The corrugated conduit that comes down a robot's arm pulls with up to 100 N, and a part on the gripper's deck has to take that pull before it reaches the plugs. It stands on a 20 mm plate, held by two M6 × 35 screws from below, 30 mm apart, and carries a bought clamp with a base of 50 × 20 mm and two M5 × 16 screws 35 mm apart, of which 10 mm is left for thread. A flange above leaves 155 mm of height, and the clamp should sit as near to it as it can. Only 30 are needed a year.

A single upright is enough: a piece of 6061 flat bar, 50 × 12 mm, sawn to 150 mm. That stays 5 mm below the flange. The 50 mm width matches the clamp's base.

The clamp's screws sit 138 mm up, so the 20 mm high base ends 2 mm below the top. Their M5 holes go right through the 12 mm, which is enough for 10 mm of screw.

The worst pull is across the thin side. It bends the foot with 100 × 138 = 13.8 N m. With a modulus of 50 × 12² / 6 = 1200 mm³ that is 12 MPa.

The two M6 screws stand in the middle of the thickness, 6 mm from the edge about which the post would tip. They carry 13,800 / 6 = 2300 N together. Threads 18 mm deep take the 15 mm of each screw. The post is anodised black.

CAD program (build123d, mm):

```python
"""Conduit post."""

from functools import cache
from build123d import *

POST = (12, 50, 150)
POST_PITCH = 30
POST_THREAD = 18
CLAMP_UP = 138
CLAMP_PITCH = 35
PITCH = {4: 0.7, 5: 0.8, 6: 1, 8: 1.25, 10: 1.5, 12: 1.75}
CORE = {4: 3.3, 5: 4.2, 6: 5, 8: 6.8, 10: 8.5, 12: 10.2, 16: 14.5}
UP, DOWN = (Align.CENTER, Align.CENTER, Align.MIN), (Align.CENTER, Align.CENTER, Align.MAX)


def row(pitch, count):
    return [(k - (count - 1) / 2) * pitch for k in range(count)]


def facing(point, normal):
    """A place whose z points out of the face."""
    return Plane(origin=point, z_dir=normal).location


def blind_hole(d, depth):
    Cylinder(d / 2, depth, align=DOWN, mode=Mode.SUBTRACT)


def tapped_hole(d, depth, pitch=None):
    """A blind thread, drilled three pitches deeper."""
    blind_hole(d, depth)
    blind_hole(CORE[d], depth + 3 * (pitch or PITCH[d]))


@cache
def make_conduit_post():
    """Takes the pull and twist of the robot's conduit, so that tube and cable reach their sockets slack."""
    with BuildPart() as post:
        Box(*POST, align=UP)
        with Locations(*[facing((0, y, 0), (0, 0, -1)) for y in row(POST_PITCH, 2)]):
            tapped_hole(6, POST_THREAD)
        with Locations(*[facing((-POST[0] / 2, y, CLAMP_UP), (-1, 0, 0)) for y in row(CLAMP_PITCH, 2)]):
            blind_hole(5, POST[0])
    return post.part


result = make_conduit_post()
```
